Inside a motor's earthed metal terminal box, this board holds six live M5 x 25 brass hexagon bolts as studs, heads down, and keeps them from turning while an installer tightens the nuts. Flat links 10 mm wide with holes 22 mm apart must join the studs either across two rows of three or along one row, 9 mm above the face that the first nuts rest on; the bolt heads are 8 mm across flats and 3.5 high. Measured from the board's centre, two M4 screws at 11 mm to either side fix it to bosses 5 mm above the box floor, and the sleeved barrels of the winding's terminals hang down beside it, 19.5 mm out, on both long sides; voltages reach 660 V, the air is warm and may be damp, and the yearly number is 20,000.

The links fix the studs on a 22 mm grid both ways, which leaves 12 mm of air between neighbouring links. A thermoplastic would creep under tight nuts in the warmth, so the board is pressed from glass-filled polyester compound, which stays hard and insulates well.

Each bolt head drops into a hexagonal pocket 8.2 mm across flats and 6.5 deep. The pocket stops it turning, so the resin needs no threads. The head ends 3 mm inside the underside, and with the 5 mm bosses that leaves 8 mm to the earthed floor.

The board is 12 mm thick and 38 wide, which just clears the hanging barrels. Its fixing screws are earthed, so their heads lie in counterbores, 3 mm below the top. Barriers between the phases rise 7 mm, 2 mm less than the links, which can therefore lie along a row as well as across. All sides have draft for the press tool.

The part in CadQuery (millimetres):

```python
"""Terminal board. The origin is the terminal box's centre, level with the board's underside; the board's own centre lies at y = BOARD_Y."""

import math

import cadquery as cq

BOARD, BOARD_H, BOARD_SEAT, STUD_PITCH = (62, 38), 12, 5, 22
BOARD_Y = 14  # set back from the glands, to leave room for spreading the supply cable
BARRIER, BARRIER_H = (3, 12), 7
STUD_AF = 8
STUD_SEAT = 6.5


def grid(dx, dy, nx=2, ny=2, x=0, y=0):
    return [(x + (i - (nx - 1) / 2) * dx, y + (j - (ny - 1) / 2) * dy) for j in range(ny) for i in range(nx)]


STUDS, BOARD_SCREWS = grid(STUD_PITCH, STUD_PITCH, 3, y=BOARD_Y), grid(STUD_PITCH, 0, 2, 1, y=BOARD_Y)


def board_pockets():
    """Hexagons that keep the studs from turning."""
    top_af = STUD_AF + 0.2
    bottom_af = top_af + 2 * STUD_SEAT * math.tan(math.radians(1))
    corners = 1 / math.cos(math.radians(30))  # width over corners per width across flats
    pocket = (
        cq.Workplane("XY")
        .polygon(6, bottom_af * corners)
        .workplane(offset=STUD_SEAT)
        .polygon(6, top_af * corners)
        .loft()
        .val()
    )
    return cq.Workplane("XY").pushPoints(STUDS).eachpoint(lambda loc: pocket.moved(loc))


def tapered_holes(points, bottom_radius, top_radius, depth):
    """Conical cutters that reach down from the top of the board."""
    cone = cq.Solid.makeCone(bottom_radius, top_radius, depth)
    return (
        cq.Workplane("XY", origin=(0, 0, BOARD_H - depth))
        .pushPoints(points)
        .eachpoint(lambda loc: cone.moved(loc))
    )


board = (
    cq.Workplane("XY", origin=(0, BOARD_Y, 0))
    .placeSketch(cq.Sketch().rect(*BOARD).vertices().fillet(4))
    .extrude(BOARD_H, taper=1.5)
)

# barriers between the phases, lower than the links
barriers = (
    cq.Workplane("XY", origin=(0, 0, BOARD_H))
    .placeSketch(
        cq.Sketch()
        .push(grid(STUD_PITCH, STUD_PITCH + 2, y=BOARD_Y))
        .rect(*BARRIER)
        .reset()
        .vertices()
        .fillet(1)
    )
    .extrude(BARRIER_H, taper=1.5)
)

result = (
    board.union(barriers)
    .cut(board_pockets())
    .cut(tapered_holes(STUDS, 2.55, 2.7, BOARD_H))
    .cut(tapered_holes(BOARD_SCREWS, 2.2, 2.4, BOARD_H))
    .cut(tapered_holes(BOARD_SCREWS, 4.4, 4.6, BOARD_H - BOARD_SEAT))
)
```
